Coolant and chips must stay out of a robot's joint seam. Please design the cover for it.

The seam is held by a steel ring clamp, 174 mm outside and 14.4 mm wide. It sits in the middle of a 16 mm gap between two flat shoulders of 178 mm diameter. At some seams one shoulder turns against the clamp, at up to 120° a second and a full turn either way. The cover stays with the clamp. It should add less than 1 Nm of drag and lie flush with the housings, so that it doesn't catch on sleeves. A technician takes it off and puts it back by hand, sliding it over the 178 mm housing. The arm is to reach IP65. 4,500 a year.

A closed ring of NBR suits this: it resists coolant oil, and there is no joint to leak. Its bore is 171 mm, so it sits 1.5 mm tight all round the clamp. Its edge on the still shoulder holds only as much as the turning shoulder drags, about 0.5 Nm, so the grip on the clamp is what keeps it put. I estimate that grip at 0.65 Nm, or 0.45 Nm if the moulded bore comes out 0.9 mm wider, as it can. Only 0.3 mm tight, the ring would grip with just 0.15 Nm, and a wide bore would leave it loose on the clamp, where it may creep round. To pass the 178 mm housing it stretches by less than 5%, which a hand can do.

Outside it is moulded to 175 mm, and stretched over the clamp it measures 178 mm, flush with the housings. Moulded to 178 mm, even a ring with a 173.4 mm bore would stand 0.3 mm proud of them. The body is 2 mm thick, and each edge ends in a thin lip that slants inward at 45°. Over the lips the ring is moulded 16.95 mm wide, and the stretch narrows it by 0.15 mm. That leaves 16.8 mm in a 16 mm gap, so each lip bends by 0.4 mm and follows a shoulder that strays or wears.

The lips are only 0.85 mm thick, because a solid edge pressed that far would drag hard. Greased, I estimate 20 N of pressure and 0.5 Nm of drag, still to be tested, as is the sealing itself. It is compression moulded.

The model, in CadQuery, draws the ring as moulded:

```python
"""Large seal band."""

import math
import cadquery as cq

BAND, STRETCH, NARROWING = 2, 1.5, 0.075  # a band's thickness, how far the clamp stretches its radius, and how far each edge then draws in
BAND_LIP, LIP_WALL, LIP_BEND = 1.5, 0.85, 0.4  # a band's lip: its height, its wall, and how far it is bent aside


def band_section(r, gap):
    """As moulded; it is stretched over the clamp. A thin, greased lip on each edge leans on the shoulder beside it, and bends as that strays or wears.
    It presses with about 20 N, and drags with about 0.5 Nm."""
    clamp_r = r - BAND
    outside, shoulder = r - STRETCH, gap / 2 + NARROWING
    root, tip = shoulder - BAND_LIP, shoulder + LIP_BEND
    edge, across = outside - BAND_LIP - LIP_BEND, LIP_WALL / math.sqrt(2)
    side = [(outside, root), (edge, tip), (edge - across, tip - across), (outside - LIP_WALL, root + LIP_WALL - 2 * across),
            (outside - LIP_WALL, root - 0.8), (clamp_r - STRETCH, root - 1)]
    return [(x, -z) for x, z in side[::-1]] + side


section = band_section(r=89, gap=16)

result = cq.Workplane("XZ").polyline(section).close().revolve(360, (0, 0, 0), (0, 1, 0))
```
